The foot of a curved robot door is guided by four acetal rollers, 10 mm across, that circle the robot's axis at 181 mm radius between -140° and 55°. The guide lies on a steel deck, the datum for heights. The rollers span 5.2 to 10.7 mm, on steel pins that reach down to 4 mm, and the door's rack passes at 11 mm. A pinion on a shaft at 159.8 mm radius and -44.5° drives the rack, so the guide must stay true to that shaft; the pinion's hub has a radius of 9 mm. Two 8 mm sensors stand 2 mm out of the deck at 181 mm radius, at -131° and 51°, under magnets that travel with the door, in 8 mm bosses that reach from the rack down to 7 mm. A lock begins at -144.4°. A roller presses sideways with up to 105 N. It should run quietly and without grease; 1,500 a year.

A long arc with a groove, lugs and pegs comes out of one mould. Acetal lets the rollers run dry and quietly as long as they roll. They are acetal too, and that pair squeaks and wears where it slides; here the sliding is left to the steel pins, but for a short slip when a roller changes walls.

The groove is 10.3 mm wide. With 0.3 mm of play a roller touches one wall at a time and rolls; held by both, it would skid. The walls are 9 mm high, 2 mm below the rack, and overlap the rollers by 3.8 mm. The magnets' bosses dip 2 mm into the groove, with about 1 mm free on each side. The floor is 2.5 mm, which leaves 1.5 mm under the pins. The arc runs 4° past the last roller at each end and stops just short of the lock.

Three pegs below set its place. The middle one stands at the pinion's angle and fixes the distance to the shaft; the others, 80° to each side, can sit in slots, so that shrinkage of the long arc does no harm. Five lugs inside the arc, clear of the pinion, take flanged M3 screws, 6.9 mm across the flange; their holes are 4.5 mm wide, which leaves 0.75 mm all round for the same shrinkage. Two 9 mm holes let the sensors through.

The model, in build123d:

```python
"""Door track."""

import functools
import math
from build123d import *

THIN_WALL = 2.5
THIN_COVE_R = 1.25
CLEAR = {3: 3.4, 4: 4.5, 5: 5.5, 6: 6.6}  # ISO 273 medium


def polar(r, *angles):
    return [(r * math.cos(math.radians(a)), r * math.sin(math.radians(a))) for a in angles]


DOOR_AT = -90
DOOR_SWING = 100
RACK_ENDS = (-59, 50)
PINION_AT = DOOR_AT + (DOOR_SWING + sum(RACK_ENDS)) / 2
ROLLER_PATH_R = 181
ROLLER_D = 10
ROLLER_ANGLES = (-50, -15, 15, 45)
TRACK_H, TRACK_PLAY, TRACK_LUG_R, TRACK_LUG_ANGLES = 9, 0.3, 165, (-130, -82, -30, 10, 45)
TRACK_PEG = (5.9, 2.5)
TRACK_PEG_SPREAD = 80
SWITCH_D = 8
RACK_MAGNET_ANGLES = (-41, 41)
HANGING = (Align.CENTER, Align.CENTER, Align.MAX)


def drill(d, points, depth=None):
    with Locations(*points):
        Hole(d / 2, depth)


def holes(d, points):
    with Locations(*points):
        Circle(d / 2, mode=Mode.SUBTRACT)


TRACK_SCREWS = polar(TRACK_LUG_R, *TRACK_LUG_ANGLES)
END_SWITCHES = polar(ROLLER_PATH_R, DOOR_AT + RACK_MAGNET_ANGLES[0], DOOR_AT + RACK_MAGNET_ANGLES[1] + DOOR_SWING)
TRACK_ENDS = (DOOR_AT + ROLLER_ANGLES[0] - 4, DOOR_AT + DOOR_SWING + ROLLER_ANGLES[-1] + 4)


@functools.cache
def make_door_track():
    inner, outer = (ROLLER_PATH_R + side * (ROLLER_D + TRACK_PLAY) / 2 for side in (-1, 1))
    with BuildPart() as track:
        with BuildSketch(Plane.XZ.rotated((0, 0, TRACK_ENDS[0]))) as section:
            Polygon((inner - 2.7, 0), (outer + 2.7, 0), (outer + 2.5, TRACK_H), (outer + 0.06, TRACK_H), (outer, THIN_WALL), (inner, THIN_WALL), (inner - 0.06, TRACK_H), (inner - 2.5, TRACK_H), align=None)
            fillet(section.vertices().group_by(Axis.Y)[1], THIN_COVE_R)
        revolve(revolution_arc=TRACK_ENDS[1] - TRACK_ENDS[0])
        with BuildSketch():
            for angle in TRACK_LUG_ANGLES:
                with Locations(*polar(TRACK_LUG_R + 7, angle)):
                    SlotCenterToCenter(14, 13, rotation=angle)
            Circle(inner - 1, mode=Mode.INTERSECT)
            holes(CLEAR[4], TRACK_SCREWS)
        extrude(amount=THIN_WALL)
        drill(SWITCH_D + 1, END_SWITCHES)
        with PolarLocations(ROLLER_PATH_R, 3, PINION_AT - TRACK_PEG_SPREAD, 3 * TRACK_PEG_SPREAD):
            Cylinder(TRACK_PEG[0] / 2, TRACK_PEG[1], align=HANGING)
        chamfer(track.edges().group_by(Axis.Z)[0], 0.5)
    return track.part


result = make_door_track()
```
